Design the piece that joins a torque wrench's head to its tube and bends measurably under load. Distances run back from the drive axis.

- Head: a 26 mm bore from 72 to 120, with a 5 mm vertical pin at 82.
- Tube: its mouth is at 140.5, its bore 27 mm as far as 257.5. Two M6 screws enter from below at 177 and 225.
- Load: 720 N sideways, either way, at 1,125.5.
- Two foil gauges, 12 × 7 mm, sit on opposite sides at 155 and need flat ground. They should see 1,000 to 2,200 microstrain at full load.
- Nothing may touch the piece between the tube's mouth and the gauges except a soft 26 × 3 ring at the mouth.
- Each gauge has a 1.2 mm lead that must reach the tube's inside.
- Overload 125%, without lasting set; 3,000 a year.

At the gauges the moment is 720 N × 0.9705 m = 699 N·m. A 26 mm round waist with flats 24 mm apart has a section modulus of 1,700 mm³, which gives 412 MPa and about 2,000 microstrain. The waist stays 0.5 mm clear of the tube all round.

Behind it, an 88 mm tail ground to 26.97 mm spreads the moment along the tube's bore. Slots 4 mm wide in the tail pass the leads.

In front, the shank slips into the head. A shallow neck, 25 mm at its thinnest, begins 2 mm inside the socket, so the peak stress lies off the edge of the fit. The neck sees 471 MPa. A 4 mm radius leads from the 30 mm flange into the waist.

The material is 42CrMo4, turned, milled, hardened and ground: it must come back to zero after every pull.

CAD program (FreeCAD, mm):

```python
"""Beam."""

import FreeCAD as App
import Part
from FreeCAD import Vector
from math import sqrt

PIN_X = 82
PIN_D = 5
SHANK_D = 26
SHANK_X = 73
SLIP = 0.03
COVE_X, NECK_X, NECK_D, FLANGE_X, FLANGE_D, WAIST_X, BEAM_SCREWS = 118, 122, 25, 131.5, 30, 137, [177, 225]
WAIST_D = 26
WAIST_R = 4
FLAT_Y = 12
FLAT_X = 142
FLAT_R = 5
TAIL_X = 168
BEAM_END = 256
TAIL_D = 27
WIRE_SLOT = 4


def beam_outline():
    """The shank slips into the head, and ends inside it in a shallow neck, which keeps the peak stress off the fit."""
    shank, flange, waist, tail = (SHANK_D - SLIP) / 2, FLANGE_D / 2, WAIST_D / 2, (TAIL_D - SLIP) / 2
    blend = WAIST_X + sqrt(WAIST_R**2 - (WAIST_R + waist - flange) ** 2)

    cove_start = Vector(COVE_X, shank, 0)
    cove_end = Vector(FLANGE_X, flange, 0)
    blend_start = Vector(WAIST_X, flange, 0)
    blend_end = Vector(blend, waist, 0)
    blend_centre = Vector(blend, waist + WAIST_R, 0)
    to_middle = ((blend_start + blend_end) * 0.5 - blend_centre).normalize()

    front = Part.makePolygon([
        Vector(SHANK_X, 0, 0),
        Vector(SHANK_X, shank - 0.6, 0),
        Vector(SHANK_X + 2, shank, 0),
        cove_start,
    ])
    cove = Part.Arc(cove_start, Vector(NECK_X, NECK_D / 2, 0), cove_end).toShape()
    rim = Part.LineSegment(cove_end, blend_start).toShape()
    fillet = Part.Arc(blend_start, blend_centre + to_middle * WAIST_R, blend_end).toShape()
    back = Part.makePolygon([
        blend_end,
        Vector(TAIL_X - 2, waist, 0),
        Vector(TAIL_X, tail, 0),
        Vector(BEAM_END - 2, tail, 0),
        Vector(BEAM_END, tail - 0.6, 0),
        Vector(BEAM_END, 0, 0),
        Vector(SHANK_X, 0, 0),
    ])
    return Part.Face(Part.Wire([front, cove, rim, fillet, back]))


beam = beam_outline().revolve(Vector(0, 0, 0), Vector(1, 0, 0), 360)

# gauge flats and the passages for their leads
flat = Part.makeBox(TAIL_X - FLAT_X, 20 - FLAT_Y, 100, Vector(FLAT_X, FLAT_Y, -50))
flat_corners = [e for e in flat.Edges if e.BoundBox.ZLength > 99 and e.BoundBox.YMax < FLAT_Y + 0.1]
flat = flat.makeFillet(FLAT_R, flat_corners)
passage = Part.makeBox(BEAM_END, 5, WIRE_SLOT, Vector(TAIL_X - 5, FLAT_Y, -WIRE_SLOT / 2))
for turn in (0, 180):
    beam = beam.cut(flat.rotated(Vector(0, 0, 0), Vector(1, 0, 0), turn))
    beam = beam.cut(passage.rotated(Vector(0, 0, 0), Vector(1, 0, 0), turn))

beam = beam.cut(Part.makeCylinder(PIN_D / 2, 100, Vector(PIN_X, 0, -50)))

# M6
screw_points = [(0, 0), (3, 0), (3, 10), (2.5, 10), (2.5, 13), (0, 14.5), (0, 0)]
screw_outline = Part.Face(Part.makePolygon([Vector(x, 0, z) for x, z in screw_points]))
screw = screw_outline.revolve(Vector(0, 0, 0), Vector(0, 0, 1), 360)
for x in BEAM_SCREWS:
    beam = beam.cut(screw.translated(Vector(x, 0, -TAIL_D / 2)))

result = beam.removeSplitter()
Part.show(result)
```
